A spray bar of about 0.4 kg hangs below each motor pod on a rubber sleeve, so that it swings when knocked. This part joins the sleeve to the pod. The pod's flat underside, a keel 20 mm wide, is the datum: it has M4 threads 16.5 mm to each side of the centre, along the keel, and a hose bush stands in the middle with a flange 20 mm across and 1 mm proud. An 8 mm hose comes down through it. The sleeve, 25 mm outside, is moulded on from 18 mm below the datum, and must be free to bend from 36 mm down. The bar's pull is under 8 N in flight. Spray mix runs over everything. Build 1,200 a year.

Everything here is round except two screw holes, so I turn it from 6061 bar and drill the holes on the mill.

The flange is 43 mm across to carry the screws at ±16.5 mm. It is counterbored 7.5 mm, which leaves 7 mm of metal under each head. Below 12 mm the flange tapers to 27 mm, close to the sleeve's own diameter. In its top a recess of 20.5 × 1.2 mm clears the hose bush, so that the flange seats flat on the pod. A cone leads from there into the 9 mm hose bore.

The rubber bonds to a core 15.7 mm in diameter and 18 mm long, about 890 mm². Flight loads are tiny on that, but knocks aren't, so two grooves 3 mm wide and 1 mm deep key the rubber as well. The core stays bare when the rest is anodised.

CAD program (CadQuery, mm):

```python
"""Stem socket. Hangs from z = 0: a flange, and the upper core of the rubber sleeve."""

import cadquery as cq

SIDES = (1, -1)
CLEAR = {3: 3.4, 4: 4.5, 5: 5.5, 6: 6.6}  # ISO 273, medium
LEAD_IN = 0.5
HOSE_BUSH = (12, 17, 20)
BUSH_FLANGE_T = 1
BUSH_ROOM = 0.5
STEM_BOLT = 16.5
STEM_FLANGE, STEM_NECK, STEM_RIM, STEM_SLEEVE = (43, 18), (41, 2.5), 12, (25, 72)
STEM_SEAT, STEM_SPIGOT, STEM_BORE = (7.5, 7), 15.7, 9  # the screws' counterbore, the core's diameter and the hose's way
BOND_L, BOND_GROOVES, BOND_GROOVE = 18, (4, 11), (3, 1)  # the sleeve is rubber, bonded over a core at each end


def spin(*corners):
    """Revolves the outline (radius, z) about Z."""
    return cq.Workplane("XZ").polyline(corners).close().revolve(360, (0, 0, 0), (0, 1, 0))


def bore(d, depth, *places):
    """Holes that go down from each place; the floor is flat."""
    return cq.Workplane("XY").pushPoints(places).circle(d / 2).extrude(-depth)


RECESS_D, RECESS_H = HOSE_BUSH[2] + BUSH_ROOM, BUSH_FLANGE_T + 0.2
SOCKET_END = -STEM_FLANGE[1] - BOND_L


def bond_grooves(body, end, way):
    """Grooves that key the rubber to a core, which runs that way along z from its end."""
    (wide, deep), r = BOND_GROOVE, STEM_SPIGOT / 2
    for start in BOND_GROOVES:
        near, far = end + way * start, end + way * (start + wide)
        body = body.cut(spin((r - deep, near), (r, near), (r, far), (r - deep, far)))
    return body


(flange, flange_h), (neck, neck_h), (seat, seat_z), core, way, c = STEM_FLANGE, STEM_NECK, STEM_SEAT, STEM_SPIGOT / 2, STEM_BORE / 2, LEAD_IN
socket = spin(
    (way, -RECESS_H - 2), (way + 2, -RECESS_H), (RECESS_D / 2, -RECESS_H), (RECESS_D / 2, 0), (neck / 2, 0), (neck / 2, -neck_h), (flange / 2, -neck_h), (flange / 2, -STEM_RIM),
    (STEM_SLEEVE[0] / 2 + 1, -flange_h), (core, -flange_h), (core, SOCKET_END + c), (core - c, SOCKET_END), (way, SOCKET_END),
)
socket = bond_grooves(socket, SOCKET_END, 1)
socket = socket.cut(bore(CLEAR[4], flange_h, *((s * STEM_BOLT, 0, 0) for s in SIDES)))
socket = socket.cut(bore(seat, flange_h, *((s * STEM_BOLT, 0, -seat_z) for s in SIDES)))

result = socket
```
